- Closes the underside of a robot arm's foot, so that the wires inside are safe while the arm is carried and set down.
- Datum: the foot's mounting face, which must rest on the steel plate below with nothing in between.
- The foot has a recess of 148 mm diameter, 3.5 mm deep, round a cable room of 122 mm. In the recess's floor are four blind M4 threads on a 135 mm circle.
- Load: the wires' weight, and a knock in handling.
- It comes off only when the arm is off its plate.
- Indoors, dusty; 300 a year.

Nothing may stand out past the mounting face, or the arm would rock on its cover. That settles the thickness and the screws.

A 3 mm disc lies 0.5 mm below the face. Countersunk M4 heads are about 2.5 mm high, so they sink fully into it; in 2 mm sheet they would not.

The disc is 147 mm across, which leaves 0.5 mm all round in the recess. The screws centre it. Its edge lies 6 mm outside their circle, so 1.5 mm remains beyond each head.

It carries almost no load, so I take 6061 aluminium, laser cut and countersunk. It needs no paint, which could flake off between foot and plate.

The part in CadQuery (millimetres):

```python
"""Foot cover. z = 0 is its outer face, 0.5 mm inside the foot's mounting face; z points up into the foot."""

import cadquery as cq

CLEAR = {2.5: 2.9, 3: 3.4, 4: 4.5, 5: 5.5, 6: 6.6, 8: 9.0}
SINK = 2.24  # ISO 10642 head over its thread
FOOT_COVER, FOOT_COVER_THICK, FOOT_COVER_CIRCLE = 148, 3, 135

cover = (
    cq.Workplane("XY")
    .circle(FOOT_COVER / 2 - 0.5)
    .extrude(FOOT_COVER_THICK)
    .faces("<Z")
    .workplane()
    .polarArray(FOOT_COVER_CIRCLE / 2, -22.5, 360, 4)
    .cskHole(CLEAR[4], SINK * 4, 90)
)

result = cover
```
